A robot's inner arm swings 132° either way from straight ahead. If someone jogs or pushes it further, something soft must catch it before its casting hits the column. At manual speed the arm brings 0.4 J. Full-speed overruns are handled elsewhere.

Take the shoulder axis as datum, x rearwards, mm. The arm's flanks are 48 from its centreline and straight from 54 outwards. The column's nose is an arc through (98,0) and (109,±38). The castings would touch at about 134.6°, and casting tolerance is 0.8 mm.

The box's underside is the roof of this space, and the arm's top passes 5 mm below it. The box has two M4 threads at (87,±9). The arm's hub, R62, turns in front.

One piece should serve both directions. Dry indoor air; we build 1,000 robots a year.

The stop must touch after 132° and well before 134.6°, so I set contact at 133°. One degree is 1.0 mm at 56 mm from the axis, just more than the casting tolerance.

The piece is a wedge of urethane rubber, 95 Shore A, between arm and column. Its two working faces lie at 47° to the rearward axis, parallel to the arm's flank at contact, and run from 56 to 98 mm along it. The back follows the column's nose with 0.2 mm clearance. The blow therefore goes through the rubber in compression into the column, and the two M4 screws only keep the pad in place.

It is 12 mm thick. The arm passes 5 mm below the box, so 7 mm of height meets the flank.

The outline is constant through the thickness, so a water jet cuts it from sheet, with its two holes. A steel-rule die won't do: urethane this hard and thick bulges under the blade and springs back with dished edges, and two of those edges are the working faces. The water jet needs no tool for 1,000 pieces a year; a rubber mould would gain nothing here.

The part in FreeCAD (millimetres):

```python
"""Shoulder bumper. Urethane under the box, squeezed between the inner arm's flank and the column's nose; its screws only keep it there"""

import FreeCAD as App
import Part
from FreeCAD import Vector

J1_LIMIT = 132
J1_OVERTURN = 1
CLEAR = {3: 3.4, 4: 4.5, 5: 5.5, 6: 6.6, 8: 9}
BASE_R = 84
COLUMN = [(150, BASE_R), (109, 38), (98, 0)]
BUMPER_SPAN, BUMPER_T, BUMPER_SCREWS = (56, 98), 12, [(87, -9), (87, 9)]  # J1's bumper: along the arm's flank
ARM_HALF = 48


def rounded(points, r, t):
    """A polygon's plate of thickness t, its upright edges rounded."""
    outline = Part.makePolygon([Vector(x, y, 0) for x, y in points + points[:1]])
    plate = Part.Face(outline).extrude(Vector(0, 0, t))
    upright = [e for e in plate.Edges if abs(e.CenterOfMass.z - t / 2) < 0.01]
    return plate.makeFillet(r, upright)


def column_nose(wall, z0, z1):
    """The front of the column, from its nose back to its corners."""
    (x0, y0), (x1, y1), (nose, _) = COLUMN
    corner, cheek = (x0 + wall / 2, y0 - wall), (x1 + wall * 0.8, y1 - wall * 0.6)
    left, right = Vector(cheek[0], cheek[1], z0), Vector(cheek[0], -cheek[1], z0)
    back_right, back_left = Vector(corner[0], -corner[1], z0), Vector(corner[0], corner[1], z0)
    outline = Part.Wire([
        Part.Arc(left, Vector(nose + wall, 0, z0), right).toShape(),
        Part.LineSegment(right, back_right).toShape(),
        Part.LineSegment(back_right, back_left).toShape(),
        Part.LineSegment(back_left, left).toShape(),
    ])
    solid = Part.Face(outline).extrude(Vector(0, 0, z1 - z0))
    cheeks = [
        e for e in solid.Edges
        if abs(e.CenterOfMass.z - (z0 + z1) / 2) < 0.01 and abs(e.CenterOfMass.x - cheek[0]) < 0.01
    ]
    return solid.makeFillet(40, cheeks)


(near, far), turn = BUMPER_SPAN, 180 - J1_LIMIT - J1_OVERTURN
swing = App.Rotation(Vector(0, 0, 1), turn)
half = [swing.multVec(Vector(along, -ARM_HALF - deep, 0)) for along, deep in ((near, 0), (far, 0), (far, 15))]
bumper = rounded([(p.x, -p.y) for p in half] + [(p.x, p.y) for p in half[::-1]], 2, BUMPER_T)
bumper = bumper.cut(column_nose(-0.2, -1, BUMPER_T + 1))

for x, y in BUMPER_SCREWS:
    bumper = bumper.cut(Part.makeCylinder(CLEAR[4] / 2, BUMPER_T + 2, Vector(x, y, -1)))

result = bumper
Part.show(result)
```
